At the end of a robot's full turn, a lug on its turning frame meets a steel pin that must tip 43° to either side and then hold. This bracket carries the pin, which is 40 mm thick and reaches from 16 below its pivot to 82 above. Positions are from the middle of the bracket's seat on the base, with x towards the turning axis, y along the lug's path and z up. The pivot is a 16 mm m6 axle along x at z 26. The base has M16 threads at x −8, y ±74. Two return springs hook onto 6 mm pegs, 40 long, at y ±80, z 36, ending at x 49. The lug passes at z 81 and pushes with 41 kN. The hall is dusty; 500 brackets a year.

The tipping angle sets the main opening. At 43°, and 20 mm above the pivot, the pin's flank lies 20 × tan 43° + 20 / cos 43° = 46 mm from the middle. A slot 92 long in a block 46 high therefore stops it there on both sides. The slot is 40.4 wide, which guides the pin with 0.4 of play, and a 40 mm cutter leaves its rounded ends.

The block measures 70 × 180 × 46 and is sawn from C45 bright flat bar, 70 × 50, so only its height, slot and holes need milling. Cheeks of 14.8 mm beside the slot carry the axle in holes of 15.98, tight on its m6 fit. About 20 mm of steel remain between each end of the slot and the screw hole behind it.

The peg holes are 27 deep and end about 7 mm short of the screw holes. Paint protects the block.

CAD program (CadQuery, mm):

```python
"""Stop bracket."""

import cadquery as cq


def grid(xs, ys):
    return [(x, y) for x in xs for y in ys]


def pair(half, middle=0):
    return middle - half, middle + half


CLEAR = {4: 4.5, 5: 5.5, 6: 6.6, 8: 9, 10: 11, 12: 13.5, 16: 17.5, 20: 22, 24: 26}
LEAD_IN = 0.8
STOP_PIVOT = 26
STOP_D = 40
STOP_AXLE = 16
STOP_SCREWS = grid([-8], pair(74))
STOP_BLOCK, STOP_SLOT = (70, 180, 46), (STOP_D + 0.4, 92, STOP_D / 2)
STOP_PEG = (6, 40)
PEG_END = 49
PEG_ANCHORS = grid(pair(80), [36])

length, width, height = STOP_BLOCK
slot_length, slot_width, slot_r = STOP_SLOT

slot = (
    cq.Workplane("XY")
    .rect(slot_length, slot_width)
    .extrude(height)
    .edges("|Z")
    .fillet(slot_r)
)

top = cq.Workplane("XY", origin=(0, 0, height))
front = cq.Workplane("YZ", origin=(length / 2, 0, 0))

result = (
    cq.Workplane("XY")
    .box(length, width, height, centered=(True, True, False))
    .cut(slot)
    .copyWorkplane(top)
    .pushPoints(STOP_SCREWS)
    .hole(CLEAR[16], height + 2)
    .copyWorkplane(front)
    .pushPoints([(0, STOP_PIVOT)])
    .hole(STOP_AXLE - 0.02, length + 2)  # P7, tight on the m6 axle
    .copyWorkplane(front)
    .pushPoints(PEG_ANCHORS)
    .hole(STOP_PEG[0], length / 2 + STOP_PEG[1] - PEG_END + 1)
    .faces(">X")
    .edges("%CIRCLE")
    .chamfer(LEAD_IN)
)
```
